- Passes a servo's rotation to a fin shaft that may sit up to 1.2 mm off its axis and 0.9 mm nearer or farther than drawn.
- Datum: the outer face and centre of the servo's disc, 22 mm in diameter.
- The disc carries two shoulder screws, with the fin level 8 mm above and 8 mm below the centre: shoulder 4 mm in diameter and 3 mm long, head 6 mm wide and 1.2 mm high.
- The shaft ends in a flat tang, 4 mm thick and 8 mm wide, which starts 1.2 mm from the disc. With the fin level its width runs fore and aft. The full 8 mm shaft starts at 5.8 mm.
- For service, servo and coupler slide off the tang sideways, toward the fish's tail, with the fin level; the shaft stays.
- Torque 1.5 N m at most, turning ±90°.
- Ten a year, in a dry hull.

Two parts that are out of line but must turn together call for an Oldham disc: it slides one way on the screws and the other way on the tang. I mill it from 6061, 24 mm across, and anodise it.

The shaft's full diameter can come as near as 4.9 mm to the servo's disc, so the coupler is 4.6 mm thick. Its slots are 4.1 mm wide, 0.1 mm over tang and shoulders. The screw slots run out through the rim and start 1.5 mm inside the screws' nominal place, more than the 1.2 mm asked.

At 1.5 N m each screw pushes with 1.5 / 0.016 = 94 N, which is little for aluminium. The heads lie in recesses 1.8 mm deep and end 0.4 mm under the face, clear of the shaft.

The tang's slot is open on one side, toward the snout when the fin is level, and flares at its mouth, so the tang finds its way in again.

The model, in FreeCAD:

```python
"""Coupler. An Oldham disc: it slides one way on the pegs, which are the screws' shoulders, and the other on the tang, so shaft and servo may be out of line by COUPLER_FLOAT."""

import math
import FreeCAD as App
import Part
from FreeCAD import Vector

COUPLER_FLOAT = 1.5
COUPLER_D = 24
COUPLER_THICK = 4.6
COUPLER_SCREW_R = 8
TANG_LEAD_IN = 0.5
SLOT_WIDE, TANG_SLOT_END, TANG_SLOT_MOUTH = 4.1, 4.6, (-6, 4)  # the mouth flares from this x, and would be so much wider a side 1 mm outside the rim
PEG_RECESS = (6.4, 1.8)
SIDES = (-1, 1)


def mirrored(points):
    """A whole outline from the half on one side of the x axis."""
    return [*points, *((x, -y) for x, y in reversed(points) if y)]


def round_ended(points, tip):
    """A face within an open outline, closed by an arc through tip."""
    points = [Vector(x, y, 0) for x, y in points]
    arc = Part.Arc(points[-1], Vector(*tip, 0), points[0]).toShape()
    return Part.Face(Part.Wire([*Part.makePolygon(points).Edges, arc]))


def peg_line(side):
    """The middle of a peg's slot, from its inner end out through the rim."""
    return [side * r for r in (COUPLER_SCREW_R - COUPLER_FLOAT, COUPLER_D / 2 + 1)]


def peg_slot(side, wide):
    start, end = peg_line(side)
    half = wide / 2
    return round_ended([(-half, start), (-half, end), (half, end), (half, start)], (0, start - side * half))


def tang_slot():
    """Open toward the snout (-x): with the fin level, servo and coupler slide off the tang and on again, and the shaft stays."""
    half, (mouth_x, flare), rim = SLOT_WIDE / 2, TANG_SLOT_MOUTH, -COUPLER_D / 2
    outline = mirrored([(TANG_SLOT_END, half), (mouth_x, half), (rim - 1, half + flare), (rim - 5, half + flare)])
    return round_ended(outline, (TANG_SLOT_END + half, 0))


def middle(edge):
    return edge.valueAt((edge.FirstParameter + edge.LastParameter) / 2)


# turned so that the cylinder's seam falls in the mouth and is cut away
coupler = Part.makeCylinder(COUPLER_D / 2, COUPLER_THICK).rotated(Vector(0, 0, 0), Vector(0, 0, 1), 180)
coupler = coupler.cut(tang_slot().extrude(Vector(0, 0, COUPLER_THICK)))
lead_in = [
    e for e in coupler.Edges
    if e.BoundBox.ZMin > COUPLER_THICK - 0.01 and math.hypot(middle(e).x, middle(e).y) < COUPLER_D / 2 - 1
]
coupler = coupler.makeChamfer(TANG_LEAD_IN, lead_in)
for side in SIDES:
    coupler = coupler.cut(peg_slot(side, SLOT_WIDE).extrude(Vector(0, 0, COUPLER_THICK)))
    recess = peg_slot(side, PEG_RECESS[0]).translated(Vector(0, 0, COUPLER_THICK - PEG_RECESS[1]))
    coupler = coupler.cut(recess.extrude(Vector(0, 0, PEG_RECESS[1])))

result = coupler
Part.show(result)
```
